- Carries one side of a tray shelf in a delivery robot; each shelf rests on two.
- Datum: robot centre, and the face on which the trays stand.
- Uprights: two, 35 mm fore and aft of centre. Steel spacers on them end 213 mm out, flush with the plastic liner that covers the uprights; M5 screws come through from outside, 27 mm below the datum.
- Shelf: its screw seats rest 16 mm below the datum, 188 mm out and 132 mm fore and aft. M5 screws come down through them. Inboard of 172 mm its ribs hang lower.
- Trays on the level below reach 200 mm out.
- Load: half of a 10 kg payload, and half of a 150 N hand leaning on the middle of the shelf's front edge. Together they put 125 N on the front seat.
- Food spills and daily wiping.
- 16,000 a year.

Both sets of screws arrive from the far side, so the bearer must hold the nuts. An angle of 2.5 mm steel does it, with self-clinching M5 nuts in 6.4 mm holes. At 16,000 a year it is worth a blanking tool; it is then bent and drilled, the nuts are pressed in, and it is powder coated with their threads plugged.

The ledge is 38 mm wide and ends 175 mm out, just clear of the shelf's ribs. It is 290 mm long, to reach past both shelf screws. The back turns down beside the uprights, not up, because the shelf is there. It ends 35 mm below the datum, and its nuts stay 8 mm outside the trays below.

The back is 220 mm long, so the ledge runs on alone only for the last 22 mm to each shelf screw. There 125 N × 22 mm on a section of 30.5 × 2.5 mm gives 87 MPa along the bearer; the crosswise bending there is to be tested. The corners are rounded to 6 mm for the hands that lift trays out.

The part in CadQuery (millimetres):

```python
"""Bearer. Its back is clamped to the uprights through two steel spacers; z = 0 is the face on which the trays stand."""

import cadquery as cq

SIDES = (-1, 1)
CLINCH = {3: 4.2, 4: 5.4, 5: 6.4}  # holes for self-clinching nuts and standoffs
LINER_X = 213
SHELF_DEEP = 16
SHELF_SCREW_X, SHELF_SCREW_Y = 188, 132
BEARER_T, BEARER_L, BEARER_W, BEARER_BACK, BEARER_SCREW_Z = 2.5, 290, 38, 220, -27
UPRIGHT_Y = 35

middle = LINER_X - (BEARER_W + 3 * BEARER_T) / 2
bend_x, bend_z = LINER_X - 2 * BEARER_T, -SHELF_DEEP - 2 * BEARER_T

shelf = (
    cq.Workplane("XY", origin=(middle, 0, -SHELF_DEEP))
    .rect(BEARER_W - 3 * BEARER_T, BEARER_L)
    .extrude(-BEARER_T)
    .edges("|Z")
    .fillet(6)
)

# Bent sheet, with an inside radius of its own thickness
back = (
    cq.Workplane("XZ")
    .moveTo(middle, -SHELF_DEEP)
    .lineTo(bend_x, -SHELF_DEEP)
    .tangentArcPoint((LINER_X, bend_z), relative=False)
    .lineTo(LINER_X, BEARER_SCREW_Z - 8)
    .lineTo(LINER_X - BEARER_T, BEARER_SCREW_Z - 8)
    .lineTo(LINER_X - BEARER_T, bend_z)
    .tangentArcPoint((bend_x, -SHELF_DEEP - BEARER_T), relative=False)
    .lineTo(middle, -SHELF_DEEP - BEARER_T)
    .close()
    .extrude(BEARER_BACK / 2, both=True)
    .edges("|X")
    .edges("<Z")
    .fillet(6)
)

result = (
    shelf.union(back)
    .copyWorkplane(cq.Workplane("YZ", origin=(LINER_X, 0, 0)))
    .pushPoints([(s * UPRIGHT_Y, BEARER_SCREW_Z) for s in SIDES])
    .hole(CLINCH[5])
    .copyWorkplane(cq.Workplane("XY", origin=(0, 0, -SHELF_DEEP)))
    .pushPoints([(SHELF_SCREW_X, s * SHELF_SCREW_Y) for s in SIDES])
    .hole(CLINCH[5])
)
```
